This is the left wall of a polished table cabinet, on the side where the glazed door closes. Heights are from mid-height, depths from the wall's outer face.

The top and bottom boards have their outer faces 161 mm above and below. Each ends in a 5 mm lip, mitred at 45 degrees to the corner. Inside the lip is a rebate that reaches 15 mm in from your outer face. The cabinet is 195 mm deep, and 370 mm must stay clear inside its 400 mm width.

The 12 mm back lies flush behind, its edge 5.3 mm in. Its two wood screws, 2.5 x 25 mm, enter at heights of ±75 mm, 10 mm in.

The door stops 0.6 mm in front of the wall. It carries two magnets, 5 mm across and 3 mm thick, at ±80 mm and 7.5 mm in. Each needs a like partner here, flush with the edge, and pulls with about 4 N. Two rubber bumpers land at ±95 mm. Heated rooms; 2,000 a year.

With 370 mm clear inside 400 mm, the wall is 15 mm thick. I rout it from MDF sheet, which lacquers to a gloss without grain.

At each end the outer 5 mm is mitred to meet the lip of the top or bottom. The inner 10 mm stops square, 5 mm short of the corner, and seats in the neighbour's rebate. The joint locates itself while the glue sets.

A rebate along the rear, 12 mm long, leaves a 5 mm lip round the back panel. The pilots for its screws are 1.8 mm across and 16 mm deep; the screws reach 13 mm.

The magnets sit in blind holes in the front edge, 5.1 mm across and 3 mm deep. That leaves a film of room for glue and brings them flush, so the 0.6 mm gap to the door's magnets is kept. About 5 mm of board remains on either side of each hole. The front edge is otherwise plain where the bumpers land.

CAD program (CadQuery, mm):

```python
"""Catch side. It lies on its outer face, z = 0, with its height along x from the middle and its front edge at y = 0."""

import cadquery as cq

DEPTH = 195
HEIGHT = 322
BOARD_T, LIP, EASE = 15, 5, 1.5  # corners are rebated mitres with a lip
PILOT_D = 1.8
PILOT_DEPTH = 16
BACK_T = 12
BACK_SCREW_IN = (LIP + BOARD_T) / 2
BACK_SCREW_Z = 75
MAGNET_Z = 80
MAGNET_HOLE = 5.1
MAGNET_T = 3

side = (
    cq.Workplane("XY")
    .box(HEIGHT, DEPTH, BOARD_T, centered=(True, False, False))
    .edges("<Z")
    .fillet(EASE)
)

# rebated mitres
end = HEIGHT / 2
mitre = (
    cq.Workplane("XZ")
    .polyline([(end, 0), (end, BOARD_T), (end - LIP, BOARD_T), (end - LIP, LIP)])
    .close()
    .extrude(DEPTH, both=True)
)
side = side.cut(mitre).cut(mitre.mirror("YZ"))

# rebate for the back
rebate = cq.Workplane("XY", origin=(0, DEPTH - BACK_T, LIP)).box(
    HEIGHT, BACK_T, BOARD_T, centered=(True, False, False)
)
side = side.cut(rebate)

side = (
    side.copyWorkplane(cq.Workplane("XZ", origin=(0, DEPTH - BACK_T, 0)))
    .pushPoints([(s * BACK_SCREW_Z, BACK_SCREW_IN) for s in (-1, 1)])
    .circle(PILOT_D / 2)
    .cutBlind(PILOT_DEPTH)
)

side = (
    side.copyWorkplane(cq.Workplane("XZ"))
    .pushPoints([(s * MAGNET_Z, BOARD_T / 2) for s in (-1, 1)])
    .circle(MAGNET_HOLE / 2)
    .cutBlind(-MAGNET_T)
)

result = side
```
